Each track frame of a crawler rig rocks ±10° about a cross shaft, moved by a hydraulic cylinder. A pair of lever plates per track passes the cylinder's force to the frame. 80 plates a year.

Requirements, measured from the shaft's axis:
- Fixed for good on a steel boss of 210 outside diameter.
- Takes a 60 mm pin 330 mm above the axis. The cylinder's eye is 70 wide and sits between the two plates.
- The pin is kept by an 8 mm plate with two M12 bolts, 64 apart, on a line 42 below the pin's centre.
- The cylinder pushes with up to 430 kN, square to the lever, shared by the pair.
- Stones and mud.

Half of 430 kN is 215 kN per plate. At the boss's edge, 225 mm below the pin, that bends the plate with 48 kNm. S355 plate, 25 thick and 241 wide there, sees 48/0.242 = 200 MPa, against a yield of about 345.

The outline is two arcs, 140 and 70 in radius, joined by tangents, so the width grows with the bending moment and no corner starts a crack. The pin presses on 60 × 25 mm with 143 MPa.

The plate is cut flat. The large hole is 210.3, which slides over the boss for welding. The pin hole is bored through both plates after that, because welding would pull two finished holes out of line. All four plates have the two M12 threads, so that they are one part.

The part in FreeCAD (millimetres):

```python
"""Rock lever."""

import FreeCAD as App
import Part
from FreeCAD import Vector
from math import asin, cos, sin

WELD_PLAY = 0.3
RAM_PIN = 60
KEEPER_HOLES = 64
KEEPER_OFFSET = 12
LUG_T = 25
LUG_R = 70
PIVOT_R = 140
PIVOT_BOSS_D = 210
LEVER_R = 330
SIDES = (-1, 1)


def contour(r, lug_r, length):
    """The face round a disc at the origin and a smaller one at length along y."""
    a = asin((r - lug_r) / length)
    right, left = Vector(cos(a), sin(a), 0), Vector(-cos(a), sin(a), 0)
    lug = Vector(0, length, 0)
    edges = [
        Part.LineSegment(right * r, lug + right * lug_r),
        Part.Arc(lug + right * lug_r, Vector(0, length + lug_r, 0), lug + left * lug_r),
        Part.LineSegment(lug + left * lug_r, left * r),
        Part.Arc(left * r, Vector(0, -r, 0), right * r),
    ]
    return Part.Face(Part.Wire([e.toShape() for e in edges]))


def holes(points, d):
    return [Part.makeCylinder(d / 2, LUG_T + 2, Vector(x, y, -1)) for x, y in points]


def keeper_holes(at, pin):
    return [(at[0] + s * KEEPER_HOLES / 2, at[1] - pin / 2 - KEEPER_OFFSET) for s in SIDES]


def pin_seat(at, pin):
    return holes([at], pin) + holes(keeper_holes(at, pin), 12)


lever = contour(PIVOT_R, LUG_R, LEVER_R).extrude(Vector(0, 0, LUG_T))
lever = lever.cut(holes([(0, 0)], PIVOT_BOSS_D + WELD_PLAY) + pin_seat((0, LEVER_R), RAM_PIN))

result = lever
Part.show(result)
```
